The left wing of a drone slides off for packing, and this part closes its foam root, 10 mm outboard of the joint with the body. From the leading edge of the 262 mm chord it takes two glued spar sleeves, 18 mm at 85 aft and 9.5 up and 14 mm at 165 aft and 7.5 up, and a connector at 126 aft and 8.5 up (body 41.3 x 10.7 mm, screws 47.04 mm apart, back of its flange 4.2 mm outboard of the joint); the body's tray is 8 mm deep, its floor 4.2 mm below the chord line, with holes for M3 x 6 thumb screws from below at 48 and 184 aft, 4 mm inboard. Rotor thrust twists the main sleeve with 6.9 N m, which must reach both sleeves; 500 are needed a year, for repeated rigging in dry weather.

One part has to seal the foam, space two sleeves, hold a connector and latch the wing. That much detail at 500 a year suits a moulding, in ASA, which stands sunlight.

It is a tray 9.9 mm deep with a 2 mm web against the foam and a 1.5 mm rim that follows the wing's section. Collars with about 2 mm of wall surround both sleeves. The twist becomes 6.93 / 0.080 = 87 N up on one sleeve and down on the other. Over 8.9 mm of length the main sleeve's glue sees 1.5 MPa.

The connector's window leaves 0.7 mm all round, and two posts 3.8 mm high bring its flange to the right depth.

Two tongues, 14 mm wide and 3 mm thick, reach 7.7 mm past the joint into the body's tray. Their tips are tapered to find the way in. Each is drilled 4 mm for a brass M3 insert, since a thread cut in plastic would wear with daily rigging.

CAD program (build123d, mm):

```python
"""Port wing rib. x: outboard from the aircraft's middle plane, with the joint at 122; y: aft from the leading edge; z: up from the chord line."""

from functools import cache
from build123d import *

GLUE = 0.1  # bond line
WALL = 1.5  # plastic shells
ROOT_X = 112
JOINT_X = 122
PANEL_X = 132
CHORD = 262
FLAT_Z = -5
WING_TOP = [(0, 0), (0.001, 0.022), (0.04, 0.062), (0.14, 0.097), (0.33, 0.112), (0.58, 0.094), (0.82, 0.05), (0.97, 0.016), (0.9997, 0.009), (1, 0)]  # in chords
WING_BOTTOM = [(0, 0), (0.0005, 0.55), (0.02, 1), (0.06, 1), (0.2, 1), (0.5, 1), (0.68, 1), (0.78, 1), (0.88, 0.65), (0.97, 0.35), (0.9998, 0.28), (1, 0)]  # in chords, and in FLAT_Z
TIP_THICK = 0.8  # of the root's
WING_EDGE = (2, -1.4)  # the thinnest edge that foam fills
SPARS = [(85, 9.5, 16, 410), (165, 7.5, 12, 350)]  # y, z, joiner's diameter, and the outer end of its sleeve
SLEEVE_MORE = 2
RIB_PROUD, RIB_WEB = 0.7, 2
PLUG_AT, PLUG_PITCH, PLUG_GAP = (126, 8.5), 47.04, 6.4  # D-sub shell B: its screws' pitch, and the mated flanges' distance
PLUG_BODY = (41.3, 10.7)
PLUG_FLOAT = 0.7
LATCH_Y, LATCH_X, LATCH_T, LATCH_Z, LATCH_LEAD = (48, 184), 118, 3, -4, (1.1, 0.7)  # tongues that the wing's thumb screws hold; lead-in on a tongue, and on the rim that it enters


def curve(poles):
    """A cubic spline drawn by its control polygon."""
    spans = len(poles) - 3
    return Edge.make_bspline(poles, [0] * 3 + list(range(spans + 1)) + [spans] * 3, 3)


def shape(plane, points, radius=0):
    """A polygon on a plane, with its corners rounded."""
    face = Face(Wire.make_polygon([plane.from_local_coords(p) for p in points]))
    return face.fillet_2d(radius, face.vertices()) if radius else face


def box_points(u0, u1, v0, v1):
    return [(u0, v0), (u1, v0), (u1, v1), (u0, v1)]


def bar(start, end, d, end_d=None):
    """A round bar between two points, tapered if its ends differ."""
    way = Vector(end) - Vector(start)
    plane = Plane(start, z_dir=way)
    return Solid.make_cone(d / 2, end_d / 2, way.length, plane) if end_d else Solid.make_cylinder(d / 2, way.length, plane)


def wing_section(x, nose=0, tail=CHORD, thick=1, grow=0):
    chord, belly = tail - nose + 2 * grow, FLAT_Z * min(1, thick / TIP_THICK)
    top = [(x, nose - grow + u * chord, (max(v * thick * CHORD, WING_EDGE[0]) + grow) * (v > 0)) for u, v in WING_TOP]
    bottom = [(x, nose - grow + u * chord, (min(v * belly, WING_EDGE[1]) - grow) * (v > 0)) for u, v in WING_BOTTOM]
    return Face(Wire([curve(top), curve(bottom)]))


def drilled(holes):
    """Holes given by their start, way, diameter and depth."""
    return [bar(start, Vector(start) + Vector(way) * depth, d) for start, way, d, depth in holes]


def root_rib(back, way, tongues):
    """A tray of the wing's section: its back is glued to the foam, and its rim meets the other rib's."""
    depth, web, (tip, flare) = abs(JOINT_X - back) - GLUE, Plane.YZ.offset(back + way * RIB_WEB), LATCH_LEAD
    rise, room = depth - RIB_WEB, RIB_PROUD - WALL
    mouth = [(depth + 1, room)] if tongues else [(depth - 2 * flare, room), (depth + 0.2, room + flare)]
    with BuildPart() as rib:
        loft([wing_section(back, grow=RIB_PROUD + 0.15), wing_section(back + way * depth, grow=RIB_PROUD)])
        loft([wing_section(back + way * x, grow=grow) for x, grow in [(RIB_WEB, room - 0.15), *mouth]], ruled=True, mode=Mode.SUBTRACT)
        for y, z, d, _ in SPARS:  # collars
            bore = d + SLEEVE_MORE + GLUE
            add(bar((back + way, y, z), (back + way * (depth - 1), y, z), bore + 4, bore + 3.7))
            add(bar((back - way, y, z), (back + way * depth, y, z), bore, bore + 0.25), mode=Mode.SUBTRACT)
        with BuildSketch(web):  # seats for the plug
            with Locations(PLUG_AT), GridLocations(PLUG_PITCH, 0, 2, 1):
                Circle(3)
        extrude(amount=way * (rise + GLUE - PLUG_GAP / 2 - 1), taper=1)
        with BuildSketch(web):
            with Locations(PLUG_AT):
                RectangleRounded(*(size + 2 * PLUG_FLOAT for size in PLUG_BODY), 2.5)
                with GridLocations(PLUG_PITCH, 0, 2, 1):
                    Circle(1.7 / 2)
        extrude(amount=depth, both=True, mode=Mode.SUBTRACT)
        end = ROOT_X + RIB_WEB + 0.3
        for y in LATCH_Y if tongues else ():
            add(Solid.make_loft([shape(Plane.YZ.offset(x), box_points(y - 7 - more, y + 7 + more, LATCH_Z - more, LATCH_Z + LATCH_T + top)).outer_wire()
                                 for x, more, top in ((back - 1, 0.16, 0.16), (end + 1.3, 0, 0), (end, -tip, -tip / 2))], ruled=True))
            extrude(shape(Plane.YZ.offset(back - depth), box_points(y - 7, y + 7, LATCH_Z - 1, LATCH_Z + 1)), depth - 1, dir=(1, 0, 0), taper=-0.8)
    return rib.part


@cache
def wing_rib_moulding():
    return root_rib(PANEL_X, -1, tongues=True)


WING_RIB_HOLES = [((LATCH_X, y, FLAT_Z - 1), (0, 0, 1), 4, 7) for y in LATCH_Y]  # for M3 inserts


@cache
def make_port_wing_rib():
    with BuildPart() as rib:
        add(wing_rib_moulding())
        add(drilled(WING_RIB_HOLES), mode=Mode.SUBTRACT)
    return rib.part


result = make_port_wing_rib()
```
